- Stores 24 fusion splices and their spare fibre in a rack drawer. Two are stacked, 8,000 a year.
- Datum, mm: middle of the underside, z up.
- Drawer: M3 studs at x ±45, y 0; the stack is clamped on them by nuts, under a flat lid.
- Splice protectors: 60 long, 2.4 to 3 thick, pressed in and lifted out by hand.
- Fibre: bend radius 30 at least. It must stay down while the tray is handled.
- Fibre tubes arrive at any corner along x and are tied with cable ties 2.5 wide, 1 thick.
- Room: x ±130, y -66 to +74, height 14 per tray.
- Indoors, -25 to +45 °C.

The tray needs springy fingers and smooth walls in one piece, so I mould it in ABS, 200 x 120 x 9 mm. Spare fibre winds outside two half-round walls at a radius of 50 mm.

Protectors lie two deep in 12 slots, in two banks. From the innermost slot a fibre turns inside the wall on (12.75 + 48.6) / 2 = 30.7 mm. Slots are 4.5 mm apart but a pair of fingers is 5.1 mm across, so neighbouring pairs are staggered along x. Nubs narrow each mouth to 2.2 mm to keep the protectors in.

Eight tabs hold the coils down. Windows through the floor under tabs, nubs and tie saddles let the mould open without slides. The saddles leave 1.4 mm for a tie. Bosses as tall as the rim carry the nuts' clamping force down the stack, so the walls are not crushed.

The part in FreeCAD (millimetres):

```python
"""Splice tray. Origin: the middle of the underside"""

from math import radians, tan
import FreeCAD as App
import Part
from FreeCAD import Vector

TRAY = (200, 120)
TRAY_H = 9
TRAY_WALL = 1.8
TRAY_CORNER = 8
COIL_X, COIL_R = 40, 49.5
STUD_X, BOSS_D, STUD_HOLE = 45, 7, 4
COMB_SLOTS, COMB_PITCH, COMB_X = 6, 4.5, (7, 14)  # neighbouring slots have their fingers at different places
COMB_Y = 24  # two banks, so that every fibre turns inside a coil wall into the far channel on R30 or more
COMB_GAP, COMB_MOUTH, COMB_LEAN = 3.1, 2.2, 2  # between two fingers at their roots and at their nubs
FINGER_W, FINGER_T, FINGER_H, NUB_Z = 4, 1, 7, (5, 5.6)
KEEPER, KEEPER_T, KEEPER_X, KEEPER_REACH, KEEPER_ANGLE = 8, 1.5, 22, 13, 32  # tabs that keep the coiled fibre down
KEEPER_ROOT = 0.7  # how far a tab and its window run into their wall
ENTRY_Y, ENTRY_W, TIE_X, TIE_SLOT, TIE_ROOM = 47, 9, 90, (4, 2), 1.4
SIDES = (-1, 1)
TIES = [(sx * TIE_X, sy * ENTRY_Y) for sx in SIDES for sy in SIDES]
X_AXIS, Z_AXIS = Vector(1, 0, 0), Vector(0, 0, 1)


def tapered(centres, radius, height, angle):
    """A solid with equal arcs round the centres, counterclockwise from the left, that narrows upward."""
    turn = 360 / len(centres)
    sections = []
    for r, z in ((radius, 0), (radius - height * tan(radians(angle)), height)):
        arcs = [Part.makeCircle(r, Vector(x, y, z), Z_AXIS, 90 + i * turn, 90 + (i + 1) * turn)
                for i, (x, y) in enumerate(centres)]
        lines = [Part.makeLine(a.Vertexes[-1].Point, b.Vertexes[0].Point)
                 for a, b in zip(arcs, arcs[1:] + arcs[:1])]
        sections.append(Part.Wire([edge for pair in zip(arcs, lines) for edge in pair]))
    return Part.makeLoft(sections, True, True)


def rounded(width, length, radius, height, angle):
    """A tapered block on a rectangle with rounded corners."""
    x, y = width / 2 - radius, length / 2 - radius
    return tapered([(-x, y), (-x, -y), (x, -y), (x, y)], radius, height, angle)


def block(width, length, height, angle):
    """A tapered block on a rectangle with sharp corners."""
    x, y, inset = width / 2, length / 2, height * tan(radians(angle))
    wedge = Part.makeWedge(-x, 0, -y, -y + inset, -x + inset, x, height, y, y - inset, x - inset)
    return wedge.rotated(Vector(), X_AXIS, 90)


def bar(points, reach):
    """A profile of y and z, run along x to both sides."""
    corners = [Vector(-reach, y, z) for y, z in points]
    return Part.Face(Part.makePolygon(corners + corners[:1])).extrude(Vector(2 * reach, 0, 0))


def placed(shape, place):
    """The shape, moved from the frame of the place."""
    shape.Placement = place * shape.Placement
    return shape


def keepers():
    """The tabs, each as its place and reach; the wall that carries it lies toward +y."""
    turns = [App.Placement(Vector(), App.Rotation(Z_AXIS, a)) for a in (0, 180)]
    sides = [turn * App.Placement(Vector(s * KEEPER_X, TRAY[1] / 2 - TRAY_WALL, 0), App.Rotation())
             for turn in turns for s in SIDES]
    coils = [turn * App.Placement(Vector(COIL_X, 0, 0), App.Rotation(Z_AXIS, 90 + s * KEEPER_ANGLE))
             * App.Placement(Vector(0, -COIL_R - TRAY_WALL / 2, 0), App.Rotation()) for turn in turns for s in SIDES]
    return [(place, KEEPER_REACH) for place in sides] + [(place, KEEPER) for place in coils]


def comb_places():
    """Each slot has two pairs of fingers, staggered against its neighbours', so that they have room to spring."""
    return [(s * COMB_X[i % 2], bank * (COMB_Y + (i - (COMB_SLOTS - 1) / 2) * COMB_PITCH))
            for bank in SIDES for i in range(COMB_SLOTS) for s in SIDES]


def tray_windows():
    """The room under each tab, pair of nubs and saddle, open through the floor so that the mould needs no slides."""
    lean, shut_off = 2 * tan(radians(COMB_LEAN)), 2 * tan(radians(3))
    sections = []
    for z, gap in ((-TRAY_WALL, COMB_GAP + lean * TRAY_WALL), (NUB_Z[0], COMB_GAP - lean * NUB_Z[0]), (NUB_Z[1], COMB_MOUTH)):
        x, y = (FINGER_W + 2 - shut_off * z) / 2, gap / 2
        sections.append(Part.makePolygon([Vector(sx * x, sy * y, TRAY_WALL + z)
                                          for sx, sy in ((-1, -1), (1, -1), (1, 1), (-1, 1), (-1, -1))]))
    slot = Part.makeLoft(sections, True, True)
    windows = [slot.translated(Vector(x, y, 0)) for x, y in comb_places()]
    for place, reach in keepers():
        window = block(KEEPER + 2, reach + 2, TRAY_H - KEEPER_T, 3)
        windows.append(placed(window.translated(Vector(0, KEEPER_ROOT - (reach + 2) / 2, 0)), place))
    tie_room = rounded(TIE_SLOT[0] / 1 + 1, ENTRY_W + TIE_SLOT[1] + 1, 1, TIE_ROOM, 1)
    end = (TIE_SLOT[0] - TIE_SLOT[1]) / 2
    tie_slot = tapered([(-end, 0), (end, 0)], TIE_SLOT[1] / 2, TRAY_WALL + TIE_ROOM, 1)
    for x, y in TIES:
        windows.append(tie_room.translated(Vector(x, y, 0)))
        windows += [tie_slot.translated(Vector(x, y + s * ENTRY_W / 2, 0)) for s in SIDES]
    return windows


floor, studs = Vector(0, 0, TRAY_WALL), [Vector(s * STUD_X, 0, 0) for s in SIDES]
tray = rounded(*TRAY, TRAY_CORNER, TRAY_H, 1)
pocket = rounded(TRAY[0] - 2 * TRAY_WALL, TRAY[1] - 2 * TRAY_WALL, TRAY_CORNER - TRAY_WALL, TRAY_H - TRAY_WALL, 1)
tray = tray.cut(pocket.rotated(Vector(), X_AXIS, 180).translated(Vector(0, 0, TRAY_H)))

# an entry at each corner
entry_h = TRAY_H - TRAY_WALL - TIE_ROOM
entry_foot = ENTRY_W / 2 - entry_h / tan(radians(87))
for s in SIDES:
    y = s * ENTRY_Y
    tray = tray.cut(bar([(y - entry_foot, TRAY_H - entry_h), (y + entry_foot, TRAY_H - entry_h),
                         (y + ENTRY_W / 2, TRAY_H), (y - ENTRY_W / 2, TRAY_H)], TRAY[0]))

# the spare fibre is wound round two half circles, and leaves them on the tangent
coil_in, coil_out = COIL_R - TRAY_WALL / 2, COIL_R + TRAY_WALL / 2
coil_h = TRAY_H - TRAY_WALL
coil_inset = coil_h * tan(radians(1))
profile = Part.Face(Part.makePolygon([
    Vector(COIL_X, -coil_out, TRAY_WALL),
    Vector(COIL_X, -coil_in, TRAY_WALL),
    Vector(COIL_X, -coil_in - coil_inset, TRAY_H),
    Vector(COIL_X, -coil_out + coil_inset, TRAY_H),
    Vector(COIL_X, -coil_out, TRAY_WALL),
]))
coil = profile.revolve(Vector(COIL_X, 0, 0), Z_AXIS, 180)
coil_ends = []
for s in SIDES:
    centre = Vector(COIL_X, s * COIL_R, TRAY_WALL)
    end = Part.makeCone(TRAY_WALL / 2, TRAY_WALL / 2 - coil_inset, coil_h, centre, Z_AXIS, 180)
    coil_ends.append(end.rotated(centre, Z_AXIS, 90))
coil = coil.multiFuse(coil_ends).removeSplitter()
tray = tray.fuse(coil).fuse(coil.mirror(Vector(), X_AXIS))

# the comb: blocks that the windows part into two fingers each
fingers = block(FINGER_W, COMB_GAP + 2 * FINGER_T, FINGER_H, COMB_LEAN)
tray = tray.multiFuse([fingers.translated(Vector(x, y, TRAY_WALL)) for x, y in comb_places()])

boss = Part.makeCone(BOSS_D / 2 + 0.2, BOSS_D / 2, TRAY_H)
tray = tray.multiFuse([boss.translated(stud) for stud in studs]).removeSplitter()
floor_face = min(tray.Faces, key=lambda face: face.CenterOfMass.distanceToPoint(floor))
tray = tray.makeFillet(TRAY_WALL / 4, floor_face.Edges)
stud_hole = Part.makeCone(STUD_HOLE / 2, STUD_HOLE / 2 + 0.1, TRAY_H)
tray = tray.cut([stud_hole.translated(stud) for stud in studs])

# the lead-in over the nubs
for y in [y for x, y in comb_places() if x > 0]:
    tray = tray.cut(bar([(y + s * w / 2, TRAY_WALL + z) for s, w, z in ((-1, COMB_GAP, FINGER_H), (-1, COMB_MOUTH, NUB_Z[1]),
                                                                        (1, COMB_MOUTH, NUB_Z[1]), (1, COMB_GAP, FINGER_H))],
                        COMB_X[1] + FINGER_W))

# raised saddles, under which the tubes' ties pass
saddle = rounded(TIE_SLOT[0] + 2 * TRAY_WALL, ENTRY_W + TIE_SLOT[1] + 2 * TRAY_WALL, TRAY_WALL, TIE_ROOM, 1)
tray = tray.multiFuse([saddle.translated(Vector(x, y, TRAY_WALL)) for x, y in TIES])

for place, reach in keepers():
    tab = Part.makeBox(KEEPER, reach + KEEPER_ROOT, KEEPER_T, Vector(-KEEPER / 2, -reach, TRAY_H - KEEPER_T))
    tray = tray.fuse(placed(tab, place))
tray = tray.removeSplitter().cut(tray_windows()).removeSplitter()

result = tray
Part.show(result)
```
